Every circuit breaker we ship, 1,500 a year, has to show its ratings: about a dozen lines that a fitter can read from half a metre. They go on the front of a painted sheet-steel shield, on a flat area 136 mm high. The shield closes off a high-voltage compartment, so it may not be pierced. The room is dry and indoors, and nothing loads the part except an occasional wipe with a cloth.

With no holes allowed in the shield, the plate is glued on, so it should be light and lie flat. I use soft aluminium 1050, 0.5 mm thick and painted. At 96 × 64 mm it weighs about 8 g, which an adhesive film holds easily.

The 64 mm of height gives a dozen lines a pitch of about 5 mm, enough to read at half a metre, and fits well within the 136 mm of flat. The corners have a 1 mm radius, so they don't catch a cloth. The outline is laser-cut: at 1,500 a year a blanking die for so plain a shape isn't needed.

The part in FreeCAD (millimetres):

```python
"""Type plate."""

import FreeCAD as App
import Part
from FreeCAD import Vector

RATING_T = 0.5
TYPE_PLATE = (96, 64)


def name_plate(w, h):
    blank = Part.makeBox(w, h, RATING_T, Vector(-w / 2, -h / 2, 0))
    corners = [e for e in blank.Edges if abs(e.BoundBox.ZLength - RATING_T) < 1e-4]
    return blank.makeFillet(1, corners)


result = name_plate(*TYPE_PLATE)
Part.show(result)
```
